This black panel closes the tray side of a delivery robot's front upright, between four trays and the metal frame. 1,500 a year.

Datum: the frame's face, its centre line, and the lowest row of tray fixings. Seen from the trays, x runs to the left.
- Fixings: 7.1 mm standoffs, 9 proud of the frame, at x = 0 and ±68, in rows at 0, 205, 410 and 615 up. A tray's 2 mm metal tab is screwed to their ends; it comes down from 40 above.
- Each tray's underside is 31 below its row. While it is being screwed on, 20 N must rest somewhere.
- Lamp sockets snap into 7 x 5.6 holes in a 3 mm wall, at x = 85, 27 below each row.
- The white column's edges lie 11 behind the frame's face, 264 apart at 40 up and 251 at 667 up, where the next panel starts. Below 40 up they curve out on a 110 mm radius, to 270 apart at 14 up. From 631 up they belong to the column's white hood, and lean 2° toward the trays.
- The floor panel below ends at 14 up, with a gap for you of x ±91 down to 35 below.
- M3 threads in the frame at x = ±110, 650 up.
- Screw heads stand up to 3.5 proud of the frame: in each row at x = ±48 and ±84, and at x = ±68, 645 and 669 up.

I make a shallow ABS tray shape with 3 mm walls. Its face stands 7 mm off the frame, and its sides run back to the column's edges. Below 40 up they follow the column's 110 mm curve: straight sides would stand 2.6 mm inside its edge at 14 up, on each side. A tongue reaches down the gap below, because the lowest tray's rests and socket lie there.

The trays' loads belong in the standoffs, so these pass through 8.3 mm holes. Round each hole a post, 4 mm high, stands on the frame behind, and a 2 mm cone in front brings the surface level with the standoff's end. The cones lead a tab in as it comes down, and the screwed tab then clamps the panel. Only the top needs two M3 screws, sunk in wells.

Two ledges under each tray, 20 mm wide and 12 mm deep, hold it while both hands are on the screws.

The panel is drawn toward the trays. Its sprue sits between two fixings of the third row, where the tray's end hides the drilled-out hole.

The part in CadQuery (millimetres):

```python
"""Front liner. The frame's face lies at y = -214, with the trays toward +y, and the lowest row of fixings at z = 369."""

from math import cos, radians, tan
import cadquery as cq

WALL = 3
SEAM = 0.3
DRAFT = 0.7
FAR = 700
BASE = (239, 260, 90, 1400, 1200)
LINER = (225, 225, 80, 1400, 0)
WAIST_STEP = 5
CROWN = BASE[1] - WAIST_STEP
FRONT_FLARE = (132, 0.6, 110, 298)
HOOD_LOW = 1000  # the column's hood starts here
HOOD_LEAN = 2
LINER_Y = 207
LINER_LOW = 383
LINER_SEAM = 1036
LINER_ROUND = 8
LINER_SCREW_X, LINER_SCREW_ZS = 110, (1019, 1051)
TRAY_ZS = tuple(352 + 205 * k for k in range(4))
TRAY_THICK = 14
TRAY_SCREW_XS, TRAY_SCREW_Z = (-68, 0, 68), 17
STANDOFF_HOLE = 7.1
FRAME_THICK, PAD = 3, 4
FRAME_Y = LINER_Y + WALL + PAD
TRAY_STANDOFF = 12
TAB_Y = FRAME_Y + FRAME_THICK - TRAY_STANDOFF
CROSS_ZS = tuple(z + TRAY_SCREW_Z for z in TRAY_ZS)
SPRUE_HOLE = 8
LINER_SPRUE = (TRAY_SCREW_XS[2] / 2, -LINER_Y, CROSS_ZS[2])  # behind the third tray's flange
TRAY_LEAD = (85, -10)
TRAY_SOCKET = (7, 5.6)
LEDGE_X, LEDGE = 50, (20, 3, 12)  # a tray lies on these while it is screwed


def set_out(shape, y, places):
    """Copies of a shape that stand at y on the places (x, z), and point toward the trays."""
    return (
        cq.Workplane("ZX", origin=(0, y, 0))
        .pushPoints([(z, x) for x, z in places])
        .eachpoint(lambda loc: shape.moved(loc), True)
    )


def peg(d, length, draft):
    """A round peg, which narrows by its draft."""
    return cq.Solid.makeCone(d / 2, d / 2 - length * tan(radians(draft)), length)


def column_half(z, flare=FRONT_FLARE):
    return flare[0] - (z - flare[3] - flare[2]) * tan(radians(flare[1]))


def hood_y(z, depth):
    """The hood's front at a height, at a depth under its crown."""
    return -CROWN + depth / cos(radians(HOOD_LEAN)) + (z - HOOD_LOW) * tan(radians(HOOD_LEAN))


def liner_body(flare, top, inset=0):
    """The black inner face of an upright, drawn at the front; it narrows toward the trays, and curves out with the column at its foot."""
    lines = []
    _, _, bend, low = flare
    for y in (-LINER[1] - 5, -LINER_Y - inset):
        less = inset + (y + LINER[1]) * tan(radians(3))
        foot, head = column_half(low, flare) - less, column_half(top, flare) - less
        right = [(270, 200), (270, low - less), (foot, low - less), (head, top - less)]  # what lies under LINER_LOW is cut off later
        points = right + [(-x, z) for x, z in right[::-1]]
        line = cq.Wire.makePolygon([cq.Vector(x, y, z) for x, z in points], close=True)
        bends = [v for v in line.Vertices() if abs(v.Z - (low - less)) < 0.01 and abs(v.X) < 200]
        lines.append(line.fillet2D(bend + less, bends))
    return (
        cq.Workplane(obj=cq.Solid.makeLoft(lines, True))
        .faces(">Y")
        .edges()
        .filter(lambda e: 280 < e.Center().z < top - 10)
        .fillet(LINER_ROUND - inset)
    )


def tongue():
    """The end of a liner that reaches down behind the lowest tray."""
    x, z = TRAY_LEAD[0] + 6, TRAY_ZS[0] - TRAY_THICK - LEDGE[1] - 1
    return (
        cq.Workplane("XZ", origin=(0, -LINER_Y, 0))
        .polyline([(-x, z), (x, z), (x + 1, 400), (-x - 1, 400)])
        .close()
        .extrude(WALL)
        .edges("|Y")
        .edges("<Z")
        .fillet(2)
    )


def liner(flare, top, cut):
    places = [(x, z) for x in TRAY_SCREW_XS for z in CROSS_ZS]
    limits = cq.Workplane("XY", origin=(-FAR, -LINER[1] + SEAM / 2, LINER_LOW)).box(
        2 * FAR, LINER[1], cut - LINER_LOW, centered=False
    )
    ledge = (
        cq.Workplane("XY")
        .placeSketch(cq.Sketch().rect(LEDGE[1], LEDGE[0]).vertices().fillet(1))
        .extrude(LEDGE[2], taper=DRAFT)
        .val()
    )
    ledge_places = [(k * LEDGE_X, z - TRAY_THICK - LEDGE[1] / 2) for k in (-1, 1) for z in TRAY_ZS]
    return (
        liner_body(flare, top)
        .cut(liner_body(flare, top, WALL))
        .intersect(limits)
        .union(tongue())
        .union(set_out(ledge, -LINER_Y, ledge_places))
        .union(set_out(peg(STANDOFF_HOLE + 5, PAD + 1, -1), -FRAME_Y, places))
        .union(set_out(peg(STANDOFF_HOLE + 8, LINER_Y - TAB_Y, 45), -LINER_Y, places))  # these lead a tray's tab in, and it clamps them
        .cut(set_out(peg(STANDOFF_HOLE + 1.2, FRAME_Y - TAB_Y, 1), -FRAME_Y, places))
    )


def front_liner_moulding():
    depth = CROWN - LINER[1] + SEAM / 2
    low, high, front = HOOD_LOW - 10, LINER_SEAM, -LINER[1] - 5
    over_hood = (
        cq.Workplane("YZ")
        .polyline([(front, low), (hood_y(low, depth), low), (hood_y(high, depth), high), (front, high)])
        .close()
        .extrude(200, both=True)
    )

    # cups for sunk screws
    screws = [(x, LINER_SCREW_ZS[0]) for x in (-LINER_SCREW_X, LINER_SCREW_X)]
    deep, well_d, hole = WALL + PAD, 9, 3.4
    cups = set_out(peg(well_d + 2 * WALL - 1, deep - 1, -1), -FRAME_Y, screws)
    hollows = set_out(peg(well_d, deep, -1), -FRAME_Y + WALL, screws)
    holes = set_out(cq.Solid.makeCylinder(hole / 2, WALL + 2), -FRAME_Y - 1, screws)

    # the tray lights' sockets snap in
    sockets = (
        cq.Workplane("XZ", origin=(0, -LINER_Y, 0))
        .pushPoints([(TRAY_LEAD[0], z + TRAY_LEAD[1]) for z in TRAY_ZS])
        .rect(*TRAY_SOCKET)
        .extrude(WALL)
        .edges("|Y")
        .fillet(0.3)
    )
    return (
        liner(FRONT_FLARE, LINER_SEAM + 30, LINER_SEAM - SEAM)
        .cut(over_hood)
        .union(cups)
        .cut(hollows)
        .cut(holes)
        .cut(sockets)
    )


moulding = front_liner_moulding()

sprue = cq.Workplane("XZ", origin=LINER_SPRUE).circle(SPRUE_HOLE / 2).extrude(WALL)

result = moulding.cut(sprue)
```
